- Closes the top of a walking robot's main trunk and carries the equipment above it. 5 a year, dry indoor use.
- Datum: x runs aft and y to the right from the trunk's midline. The side plates run from x = -100 to 195, with outer faces at y = ±35 and inner faces at ±32. An end wall rises at x = 195.
- Cross bars below take M3 screws at x = -93, -48, -2, 130 and 187, y = ±19.
- Four M3 posts stand at x = 8 and 76, y = ±26. They carry a deck with a 0.5 kg computer.
- A 100 g regulator is held by M3 screws from below at x = 20 and 72, y = 0.
- Two sensor boards take M2 screws at (157, -10), (179, -10), (141, 26) and (163, 26).
- Leads pass through 11 mm grommets at (96, 14), (145, 0) and (174, 14), and a 12.5 × 21 mm grommet at (94, -6).

Everything that meets this lid does so on its flat top or underside, so it is a laser-cut sheet with no bends: 5052, 2 mm thick and 70 mm wide, flush with the side plates. It is 294.5 mm long, which leaves 0.5 mm before the end wall.

The sheet can be thin because its edges rest on the side plates. The posts stand only 6 mm inside those plates, so the deck's weight hardly bends it.

Bar, post and regulator screws pass through 3.4 mm holes. The sensor boards' M2 screws thread into the sheet itself, since these boards weigh little.

Two windows of 32 × 50 mm sit between the three front bar lines. They remove about 17 g and leave 10 mm strips along both sides. The large lead port and the round one beside it keep 4 mm of metal between them.

The part in CadQuery (millimetres):

```python
"""Main lid."""

import cadquery as cq

CLEAR = {2: 2.4, 3: 3.4}
INSIDE = 32
SIDE_T = 3
SHEET_T = 2
OUTSIDE = INSIDE + SIDE_T
MAIN_X = (-100, 195)
BAR_HOLE_Y = 19
CHEEK_BARS = (-93, -48)
MAIN_BARS = (130, 187)
GUIDE_BAR = -2
PORT_D = 11
WIDE_PORT = (12.5, 21, 3)
POSTS = [(x, y) for x in (8, 76) for y in (-26, 26)]
REGULATOR_X = 46
REGULATOR_SCREW = 26
LID_PORTS = LOGIC_PORT, DATA_PORT, SENSOR_PORT = (96, 14), (174, 14), (145, 0)
POWER_PORT = (94, -6)
TAIL_AMPS = [(168, -16), (152, 20)]
AMP_HOLES = [(-11, 6), (11, 6)]


def bar_holes(bars):
    return [(x, y) for x in bars for y in (-BAR_HOLE_Y, BAR_HOLE_Y)]


def rounded_plates(points, width, height, radius):
    return (
        cq.Workplane("XY")
        .pushPoints(points)
        .rect(width, height)
        .extrude(SHEET_T)
        .edges("|Z")
        .fillet(radius)
    )


TAIL_HOLES = [(x + u, y + v) for x, y in TAIL_AMPS for u, v in AMP_HOLES]
LID_WINDOWS = [(sum(CHEEK_BARS) / 2, 0), ((CHEEK_BARS[1] + GUIDE_BAR) / 2, 0)]
REGULATOR_HOLES = [(REGULATOR_X + x, 0) for x in (-REGULATOR_SCREW, REGULATOR_SCREW)]

LENGTH = MAIN_X[1] - MAIN_X[0] - 0.5

lid = (
    rounded_plates([(MAIN_X[0] + LENGTH / 2, 0)], LENGTH, 2 * OUTSIDE, 2)
    .pushPoints(bar_holes(CHEEK_BARS + MAIN_BARS + (GUIDE_BAR,)) + POSTS + REGULATOR_HOLES)
    .circle(CLEAR[3] / 2)
    .cutBlind(SHEET_T)
    .pushPoints(TAIL_HOLES)
    .circle(2 / 2)
    .cutBlind(SHEET_T)
    .cut(rounded_plates(LID_WINDOWS, 32, 50, 4))
    .pushPoints(LID_PORTS)
    .circle(PORT_D / 2)
    .cutBlind(SHEET_T)
    .cut(rounded_plates([POWER_PORT], *WIDE_PORT))
)

result = lid
```
